When a nitrogen freezer vents, a small fan in its deck sucks the fog downwards. Below the fan lies a bay full of electronics, and the fog must cross it without wetting anything.

Measure from the underside of the bay's floor, an 8 mm steel plate with a 60.3 mm hole directly under the fan. The fan's lower face is 68 mm above that datum, and its round passage is 57 mm across. The fan hangs from a grille screwed onto the deck, and lifts out with that grille from above; the duct stays behind. The fog leaves below the floor.

There is no load beyond the air stream and the odd knock during service. Expect cold, damp gas and running condensate. A hundred are wanted each year.

A straight round tube does this with no joint in which water could collect. At 60 mm outside and 1.5 mm wall it drops into the floor's hole and has the same 57 mm bore as the fan, so the stream meets no step.

It is 67 mm long. Its lower end is flush with the floor's underside, so condensate drips clear of the bay. Its upper end stops 1 mm short of the fan. The fan can then be lifted out and put back without touching the duct, and the small gap leaks little because the duct is open below.

Aluminium 6061 tube doesn't rust and is a stock size, so a saw cut at each end is all the work on the metal. The hole alone doesn't hold it upright while it is glued: with 0.3 mm of play over a depth of 8 mm the tube can lean by about 2°, which puts its top 2 mm aside and lifts one edge by 1 mm, right up to the fan. So it is held against a square until the glue has set. The glue also seals the joint against water on the floor.

A bare tube would wet the bay from outside. In a room at 22 °C and 50% humidity, dew settles on anything below 11 °C; the fog is colder than that, and the thin metal nearly as cold, so it would sweat and the water would run onto the floor among the electronics. So a sleeve of closed-cell foam, 10 mm thick and 59 mm long, is glued round the tube from the top of the floor to the tube's upper end, once the tube itself is fast. Over its outside area the foam resists the heat with 0.32 m²K/W and the bay's still air with 0.125, so the sleeve's surface is colder than the room by only 28% of the difference between room and fog. It stays above 11 °C until the fog falls below −17 °C, which takes almost a fifth of gas straight from the liquid.

CAD program (CadQuery, mm):

```python
"""Fog duct. It leads the fog from the fan past the electronics, and out below the bay's floor, whose underside is z = 0."""

import cadquery as cq

FRAME_T = 8
FRAME_TOP = 1136
FRAME_Z = FRAME_TOP - FRAME_T
DECK_TOP = 1221
FAN_DEPTH = 25
DUCT_D = 60
DUCT_WALL = 1.5

bore = DUCT_D - 2 * DUCT_WALL
length = DECK_TOP - FAN_DEPTH - 1 - FRAME_Z  # a foam sleeve, 10 thick, is glued round all of it above the floor

result = cq.Workplane("XY").circle(DUCT_D / 2).circle(bore / 2).extrude(length)
```
